We need the rib that stiffens one side of a warehouse robot's floor plate and carries the inner end of a suspension pivot. Measure x rearward from the drive axle and z up from the ground.

- The floor plate's top is at z = 28.
- The pivot pin is 20 mm thick, at x = -140, z = 80. It pushes up with 2.6 kN, shared with a lug 68 mm further out; take 3 kN here for bumps.
- A wheel motor, 80 mm square, crosses above the rib at x = 0. Its underside is at z = 60 and swings down by up to 8.5.
- A battery tray rests on the rib at z = 63, from x = 149 to 283.
- Cross members meet its inner face at x = -273 to -265 and 272 to 280.
- Across the robot there are 8.5 mm between those members' ends and the pivot's bush.

It works indoors, and we build 1,000 a year.

The rib has to be tall for stiffness, low under the motor and high at the pivot, all in one plane. That suits a flat profile, laser-cut from 8 mm S355, which leaves 0.5 mm to the bush.

Its top runs at z = 63, where the tray rests. At that height it would strike the motor, whose underside is at 60, so it dips to 43 between x = -52 and 52. That leaves over 8 mm when the motor is fully down. The dip is the weak place, only 15 mm high, and relies on the floor plate welded beneath it.

From the dip the edge climbs to 102 around the pivot and leaves 12 mm of steel over the reamed hole. At 3 kN the pin bears with 3,000 / (20 × 8) = 19 MPa. R20 corners soften the changes of height. The hole is reamed after welding, in line with the outer lug, because welding would pull the two apart. Cut at its finished 20 mm it would leave the reamer nothing to cut, so the laser cuts it at 19 mm. The lug's designer is asked to cut that hole at 19 mm too.

CAD program (FreeCAD, mm):

```python
"""Long rib, drawn lying flat: x runs rearward from the drive axle, y is the height above the ground, z the thickness."""

import math

import FreeCAD as App
import Part
from FreeCAD import Vector

CLEARANCE = 20
BASE_T = 8
BASE_Z = CLEARANCE + BASE_T
RIB_T = 8
RIB_X = (-273, 284)
RIB_Z = 63
RIB_DIP_Z = 43
RIB_DIP_X = 52
PIVOT = (-140, 80)
PIVOT_D = 20
PIVOT_REAM = 1  # left in the hole's diameter, reamed out in line with the outer lug after welding
PIVOT_LUG_R = 22


def outline(points):
    """A polygon whose corners (x, y, radius) are rounded."""
    corners = [Vector(x, y, 0) for x, y, r in points]
    edges = []
    starts, ends, arcs = [], [], []
    for i, (x, y, r) in enumerate(points):
        p = corners[i]
        if r:
            a = (corners[i - 1] - p).normalize()
            b = (corners[(i + 1) % len(corners)] - p).normalize()
            half = a.getAngle(b) / 2
            setback = r / math.tan(half)
            middle = p + (a + b).normalize() * (r / math.sin(half) - r)
            starts.append(p + a * setback)
            ends.append(p + b * setback)
            arcs.append(Part.Arc(starts[-1], middle, ends[-1]).toShape())
        else:
            starts.append(p)
            ends.append(p)
            arcs.append(None)
    for i, arc in enumerate(arcs):
        edges.append(Part.LineSegment(ends[i - 1], starts[i]).toShape())
        if arc:
            edges.append(arc)
    return Part.Face(Part.Wire(edges))


(x0, x1), (x, z), r = RIB_X, PIVOT, PIVOT_LUG_R
rib = outline([(x0, BASE_Z, 0), (x1, BASE_Z, 0), (x1, RIB_Z, 0), (RIB_DIP_X + 30, RIB_Z, 20), (RIB_DIP_X, RIB_DIP_Z, 20), (-RIB_DIP_X, RIB_DIP_Z, 20),
               (x + r / 2, z + r, 20), (x - r, z + r, 20), (x - 2 * r, RIB_Z, 20), (x0, RIB_Z, 0)]).extrude(Vector(0, 0, RIB_T))
rib = rib.cut(Part.makeCylinder((PIVOT_D - PIVOT_REAM) / 2, RIB_T + 2, Vector(x, z, -1)))

result = rib
Part.show(result)
```
